When a user narrows the swing of a robot's first axis, dogs bolted to the turret run against a fixed stop on the base, about 208 mm from the axis, and the drive can go on pushing with 1,225 N m. The stop stands on a flat seat with two M8 threads, 162 and 181 mm from the axis, and between the flanks of a radial slot 26.1 mm wide and 30 mm high, which run from 197 to 222 mm. The turret's round rim, 22 mm thick, covers the place 54 mm above the seat out to a radius of 160 mm, and its lugs pass at the same height out to 195 mm; the place is open to spray, a crash at full speed may spoil the part, which is then changed, and 500 are wanted yearly.

The drive pushes sideways with 1,225 / 0.208 = 5.9 kN. Screws alone would take that in shear, so the slot takes it. The post is 26 mm wide, 0.1 mm under the slot, and bears on 22 × 30 mm of flank at an average of 9 MPa.

It is milled from C45 flat, 69 mm long, and blackened. Under the lugs it is 42 mm high, which leaves 12 mm. Beyond them it rises to 48 mm, so that the dogs meet 18 mm of face above the slot.

The two M8 screws only hold it down. Their heads sit in 15 mm counterbores, 14 mm above the seat, out of the dogs' way. With the lugs turned away, both are drawn from above with a straight key. For that their holes stand 165 and 184 mm from the axis, 3 mm further out than the threads in the brief, and the base's designer is asked to move the threads out to match. No post is made before that is settled, as a 9 mm hole lets an M8 screw shift by only 0.5 mm and the post wouldn't go onto the old threads. At 162 mm, a 6 mm key reaches in to 158.5 mm and fouls the turret's rim by 1.5 mm, and an angled key can rise only 6 mm in the 12 mm gap, which is less than the screw's hold in its thread. At 165 mm the straight key clears the rim by 1.5 mm. The inner screw's 13 mm head still lies 1.5 mm under the rim, but it leaves the counterbore with 54 - 42 - 8 = 4 mm of height to spare, and there the 8 mm shank has 3.5 mm of play in the counterbore to move outward past the rim. A bent post then slides out along the slot without opening the base.

CAD program (OpenSCAD, mm):

```openscad
/* Stop post. Meets the buffered dogs that a user bolts to the turret's lugs to limit axis 1. The slot in the base's block takes the blow; the screws only hold it down.

Z is axis 1, upward from the floor; the post lies on its -X side, on the seat at z = 196. */

$fn = 96;
eps = 0.01;

CLEARANCE = 9;     // M8
COUNTERBORE = 15;  // M8

STOP_SEAT = 196;
STOP_POST = [[-150, STOP_SEAT], [-150, 238, 4], [-197, 238, 5.5], [-203, 244, 3], [-219, 244, 3], [-219, STOP_SEAT]];
POST_WIDTH = 26;
POST_SCREWS = [-184, -165];  // the key of the inner screw passes the turret's rim, which reaches out to 160
POST_SEAT = 210;

function xy(c) = [c[0], c[1]];
function unit(v) = v / norm(v);

// The points of one corner, between its neighbours.
function corner(before, c, after) =
    len(c) < 3 ? [c] :
    let (
        p = xy(c),
        r = c[2],
        a = unit(xy(before) - p),
        b = unit(xy(after) - p),
        half = acos(a * b) / 2,
        centre = p + unit(a + b) * r / sin(half),
        start = p + a * r / tan(half) - centre,
        from = atan2(start[1], start[0]),
        sweep = (cross(b, a) > 0 ? 1 : -1) * (180 - 2 * half),
        steps = ceil($fn * abs(sweep) / 360)
    )
    [for (i = [0:steps]) let (t = from + sweep * i / steps) centre + r * [cos(t), sin(t)]];

// A polygon; a corner [u, v, r] is rounded.
module outline(corners) {
    n = len(corners);
    polygon([
        for (k = [0:n - 1])
            each corner(corners[(k + n - 1) % n], corners[k], corners[(k + 1) % n])
    ]);
}

// The sketch's u and v are x and z.
module extrude_y(width) {
    rotate([90, 0, 0])
        linear_extrude(height = width, center = true)
            children();
}

module stop_post_cuts() {
    for (x = POST_SCREWS) {
        // screw seats
        translate([x, 0, POST_SEAT])
            cylinder(d = COUNTERBORE, h = STOP_POST[1][1] - POST_SEAT + eps);
        // screw holes
        translate([x, 0, STOP_SEAT - 1])
            cylinder(d = CLEARANCE, h = POST_SEAT - STOP_SEAT + 1 + eps);
    }
}

difference() {
    extrude_y(POST_WIDTH) outline(STOP_POST);
    stop_post_cuts();
}
```
